This pinion carries the drive from the first stage of a winch gearbox into the second. The first carrier holds it and turns it; it turns three planets. Quantity is 4,000 a year.

Set z = 0 at the near end of the planets. They have 34 teeth of module 1, a profile shift of -0.3 and 12 mm of face, on 25.5 mm centres, inside an 85-tooth fixed ring. This stage must also give 6:1. Up to z = 17.5 the pinion passes through openings of 21 mm. From z = 17.5 to 23.5 is the first carrier's plate, in S355, whose centre hole will be cut to suit your part.

Torque is 45 N m at full pull, gear losses included. A hexagon shaft, 9.24 mm over its corners, runs through the middle at motor speed and must not touch. Grease lubricated.

The 85-tooth ring and 6:1 fix the count at 17 teeth. A shift of +0.3 suits the planets and strengthens the roots. At 19.6 mm over the tips, the pinion fits through the 21 mm openings.

To join it to the carrier I use the teeth themselves. Over the last 6 mm they are turned down to 18.04 mm and pressed into a splined hole. The torque then passes through 17 flanks, with no key to weaken a small part. The full-height teeth end at z = 17.5 and form a shoulder against the plate.

The bore is 9.8 mm, which clears the shaft's corners by 0.28 mm a side. It leaves 2.65 mm of rim under the roots, about 1.2 tooth heights. A larger bore would thin that rim.

Each planet loads the teeth with 45 / 3 / 0.0085 = 1.8 kN. I use 16MnCr5, turned, hobbed and case-hardened.

The model, in CadQuery:

```python
"""Second sun."""

from math import acos, cos, degrees, pi, radians, sin, tan
import cadquery as cq

SHIFT = 0.3
BACKLASH = 0.08
GAP = 0.5
WASHER_T = 1.5
LIGHT = dict(module=1, sun=17, plate=6, width=12, cover=3)
LIGHT_L = LIGHT["plate"] + LIGHT["width"] + LIGHT["cover"] + 2 * GAP
PRESS = 0.04


def polar(radius, angle):
    return radius * cos(radians(angle)), radius * sin(radians(angle))


def turned(outside, inside):
    """A round body from its outside and its bore, both as (radius, z) with z rising."""
    return cq.Workplane("XZ").polyline(outside + inside[::-1]).close().revolve(360, (0, 0), (0, 1))


def flank(module, teeth, shift, thin, low, high):
    """One involute flank from radius low to high, as (radius, degrees from the tooth's middle)."""
    pressure = radians(20)
    base = module * teeth / 2 * cos(pressure)
    half = (pi / 2 + 2 * shift * tan(pressure) - thin / module) / teeth + tan(pressure) - pressure
    start = max(base, low)
    radii = [start + (high - start) * (k / 4) ** 1.5 for k in range(5)]
    return [(r, degrees(half - tan(acos(base / r)) + acos(base / r))) for r in radii]


def toothed(module, teeth, shift, thin, low, high):
    """Outline of involute teeth between two radii, one tooth on +x."""
    side, pitch = flank(module, teeth, shift, thin, low, high), 360 / teeth
    foot = side[0][1]
    outline = cq.Workplane("XY").moveTo(*polar(low, -foot))
    for k in range(teeth):
        middle = k * pitch
        rising = [polar(r, middle - a) for r, a in side]
        falling = [polar(r, middle + a) for r, a in side[::-1]]
        if side[0][0] > low:
            outline = outline.lineTo(*rising[0])
        outline = (
            outline.spline(rising[1:], includeCurrent=True)
            .threePointArc(polar(high, middle), falling[0])
            .spline(falling[1:], includeCurrent=True)
        )
        if side[0][0] > low:
            outline = outline.lineTo(*polar(low, middle + foot))
        outline = outline.threePointArc(polar(low, middle + pitch / 2), polar(low, middle + pitch - foot))
    return outline.close()


def tip_d(module, teeth, shift):
    return module * (teeth + 2 + 2 * shift)


def gear(blank, module, teeth, shift, length):
    """The blank with its tooth gaps cut."""
    low, high = module * (teeth / 2 - 1.25 + shift), tip_d(module, teeth, shift) / 2 + 0.05
    return toothed(module, teeth, shift, BACKLASH, low, high).extrude(length).intersect(blank)


def sun_teeth(stage):
    return stage["module"], stage["sun"], SHIFT


def seat_d(module, teeth, shift):
    """Teeth are turned down to this where they are pressed into a carrier."""
    return round(tip_d(module, teeth, shift) - 1.2)


def pinion_blank(module, teeth, shift, length, seat, hole):
    """A pinion whose last length, seat, is turned down and pressed into a carrier."""
    tip, r = tip_d(module, teeth, shift) / 2, (seat_d(module, teeth, shift) + PRESS) / 2
    return [(tip - 0.4, 0), (tip, 0.4), (tip, length - seat), (r, length - seat), (r, length - 0.4), (r - 0.4, length)], [(hole / 2, 0), (hole / 2, length)]


SECOND_SUN = *sun_teeth(LIGHT), LIGHT_L + WASHER_T, LIGHT["plate"], 9.8

result = gear(turned(*pinion_blank(*SECOND_SUN)), *SECOND_SUN[:4])
```
